- Turns the light of single LEDs into a lit edge all round a laptop cooling pad.
- Pad plan: 354.5 mm deep, 444 wide at the waist, hollow sides of R600. Corners are cut from x ±197 on the straight edges to y ±136 on the sides, then rounded at R20. Front and rear are alike.
- It is shut in between two shells, 5 mm apart, whose edges lie 2 mm inside that plan. Datum: plan edge, lower shell's ledge.
- A tongue on the ledge, 1.2 mm high, runs from 2.0 to 3.2 mm in.
- A lip of the upper shell hangs down from 4.55 mm in.
- The upper shell's rim has 11 notches in each side, about 12 mm apart and centred on the side, 2.1 mm deep and 8.2 wide narrowing to 5.7. They should light up too.
- The LEDs face outward from 6.7 mm in, about 34 mm apart.
- Enough for 60,000 pads a year.

The ring is split into two like halves. The plan is the same after half a turn, so one mould makes both, and it is only half the ring's size. The joints fall half a pitch off the middle of each side, between two notches, with 0.15 mm between the ends.

Diffusing PC scatters the light within the wall. The section is 4.4 mm wide and 5 mm high, which helps the melt reach both ends from a gate at the middle.

Scattering alone does not even out the light of LEDs 34 mm apart. They are only 6.7 mm behind the outer face, so midway between two the direct light is 2 × (6.7² / (6.7² + 17²))², about 4% of that in front of one, and the edge shows a row of bright spots. The strip's designer is therefore asked for LEDs about 7 mm apart, each run dimmer for the same total power. Midway between two, the direct light from all those near by then comes to about 93% of that in front of one. The strip's ends, 24 mm apart at the middle of the rear, are to close up to keep that spacing, with the wires soldered on from behind, or a dark gap stays there. The lower shell's designer is asked to narrow the opening in the wall behind them from 24 mm to 8 mm, so that the ends are stuck down and the wires still pass. The guide's section is the same all round and suits that spacing.

A groove underneath fits over the tongue with 0.15 mm each side and 0.3 mm above, so the tongue locates the guide and the ledge carries it. The outer face stands 2 mm beyond the shells as a visible band, with its top edge rounded at 1 mm. Teeth 2 mm high rise into the notches and carry light up into the rim.

The model, in CadQuery:

```python
"""Light guide.

Heights count from 17 mm below the lower shell's ledge, x and y from the middle of the plan.
"""

import math
import cadquery as cq

PLAY = 0.15
DEPTH, WAIST, SIDE_R, CORNER_R = 354.5, 444, 600, 20
CORNER = (197, 136)
GUIDE_Z = 17
RIM_Z = 22
EDGE = 2
GUIDE_W = 4.4
LIP = 1.2
NOTCHES, NOTCH_PITCH, NOTCH_W, NOTCH_D = 11, 12, 5.5, 2


def outline():
    """The case's plan."""
    x, y = CORNER
    side = WAIST / 2 + SIDE_R - math.sqrt(SIDE_R**2 - y**2)
    plan = (
        cq.Workplane("XY")
        .moveTo(-x, -DEPTH / 2)
        .lineTo(x, -DEPTH / 2)
        .lineTo(side, -y)
        .threePointArc((WAIST / 2, 0), (side, y))
        .lineTo(x, DEPTH / 2)
        .lineTo(-x, DEPTH / 2)
        .lineTo(-side, y)
        .threePointArc((-WAIST / 2, 0), (-side, -y))
        .close()
        .val()
    )
    return plan.fillet2D(CORNER_R, plan.Vertices())


def edging(*profile):
    """A profile of (inset, height) or (inset, height, radius) corners, swept round the case."""
    points = [corner[:2] for corner in profile]
    section = cq.Sketch().polygon(points + points[:1])
    for inset, z, radius in (corner for corner in profile if len(corner) == 3):
        section = section.vertices(cq.NearestToPointSelector((inset, z, 0))).fillet(radius).reset()
    plane = cq.Plane(origin=(0, DEPTH / 2, 0), xDir=(0, -1, 0), normal=(-1, 0, 0))
    return cq.Workplane(plane).placeSketch(section).sweep(outline(), transition="transformed")


def notch_places():
    """The middle of each side notch on the rim's edge, with y pointing inward."""
    step = math.degrees(NOTCH_PITCH / SIDE_R)
    return [
        cq.Location((0, 0, 0), (0, 0, 1), side)
        * cq.Location((WAIST / 2 + SIDE_R, 0, 0), (0, 0, 1), 90 + (k - NOTCHES // 2) * step)
        * cq.Location((0, SIDE_R + EDGE, 0))
        for side in (0, 180)
        for k in range(NOTCHES)
    ]


near, far, roof = EDGE - PLAY, EDGE + LIP + PLAY, GUIDE_Z + LIP + 0.3  # groove for the tongue
guide = edging(
    (0, GUIDE_Z), (near, GUIDE_Z), (near, roof), (far, roof), (far, GUIDE_Z), (GUIDE_W, GUIDE_Z),
    (GUIDE_W - 0.1, RIM_Z), (0.1, RIM_Z, 1),
)

base, height = NOTCH_W + 1.8, NOTCH_D - PLAY
top = base - 2 * height / math.tan(math.radians(60))
tooth = (
    cq.Workplane("XY", origin=(0, 0, RIM_Z))
    .polyline([(-base / 2, 0), (base / 2, 0), (top / 2, height), (-top / 2, height)])
    .close()
    .extrude(2)
    .val()
)
teeth = cq.Compound.makeCompound([tooth.moved(place) for place in notch_places()])
guide = guide.union(cq.Workplane(obj=teeth))

# two like halves meet between notches
half = (
    cq.Workplane("XZ")
    .workplane(offset=PLAY / 2)
    .rect(2 * WAIST, DEPTH)
    .extrude(DEPTH)
    .rotate((0, 0, 0), (0, 0, 1), math.degrees(NOTCH_PITCH / WAIST))
)
result = guide.intersect(half)
```
